When the fingers of a prosthetic hand reach fully open or fully shut, a hardened steel sector on their axis has to run against something solid. The sector has an arc slot 5.4 mm wide on a 12.5 mm radius, with its ends placed to meet a 5 mm round. Two aluminium walls, each 2.5 mm thick and with a 4 mm hole, stand 15.5 mm apart; measured from the inner face of the first, the sector lies between 5.5 and 10.1 mm. The worst blow is 14 N m about the finger axis, so 1,120 N on the stop, and lighter contact comes with daily use. The second wall goes on last and closes the space. A gear cover is then screwed against its outer face, and the cover's rim overlaps the edge of the 4 mm hole by about 0.7 mm. We build 600 hands a year.

The stop is a beam between two walls, struck near its middle. Over a span of about 18 mm, 1,120 N bends it with some 4.4 N m. A 5 mm round has a section modulus of 12.3 mm³, so it sees 4,400 / 12.3 = 360 MPa. Together with repeated steel-on-steel contact, that calls for 42CrMo4, turned, hardened and ground.

The ends step down to 3.97 mm and slip into the 4 mm holes. The shoulders do the fastening: the 15.3 mm body can't pass either hole, so the second wall traps it with 0.2 mm of end play. No screw, clip or press is needed.

With the pin against the first wall, each end lies 0.1 mm inside its wall's outer face; the end play could bring the far end 0.1 mm proud, but once the gear cover is on, its rim stops the pin flush and leaves 0.1 mm of play. Chamfers on both ends help the second wall find the pin.

The model, in build123d:

```python
"""Stop pin. Z runs along it; EAR_Y and PLATE_Y are the faces of the first and the second wall, so the first wall's inner face is at Z = 7."""

import math
from build123d import *

LEAD = 0.3  # lead-in chamfer of bores and shaft ends
RUNNING = 0.03  # play of a shaft in a reamed bore
END_PLAY = 0.1  # at a face that locates
STOP_D = 5
STOP_END_D = 4
EAR_Y = (4.5, 7)
PLATE_Y = (22.5, 25)


def broken(points):
    """A profile's corners (r, z); a third number breaks that corner by so much."""
    out = []
    for before, here, after in zip(points[-1:] + points, points, points[1:] + points[:1]):
        if len(here) == 2:
            out.append(here)
            continue
        for other in (before, after):
            share = here[2] / math.dist(here[:2], other[:2])
            out.append((here[0] + (other[0] - here[0]) * share, here[1] + (other[1] - here[1]) * share))
    return out


def half_section(points):
    with BuildSketch(Plane.XZ) as sketch:
        Polygon(*broken(points), align=None)
    return sketch.sketch


def turned(profile):
    with BuildPart() as part:
        revolve(half_section(profile), Axis.Z)
    return part.part


STOP_PIN_Y, STOP_BODY_Y, STOP_END_R = (EAR_Y[0] + END_PLAY, PLATE_Y[1] - END_PLAY), (EAR_Y[1], PLATE_Y[0] - 2 * END_PLAY), (STOP_END_D - RUNNING) / 2

(start, end), (near, far) = STOP_PIN_Y, STOP_BODY_Y

result = turned([(0, start), (STOP_END_R, start, LEAD), (STOP_END_R, near), (STOP_D / 2, near), (STOP_D / 2, far), (STOP_END_R, far), (STOP_END_R, end, LEAD), (0, end)])
```
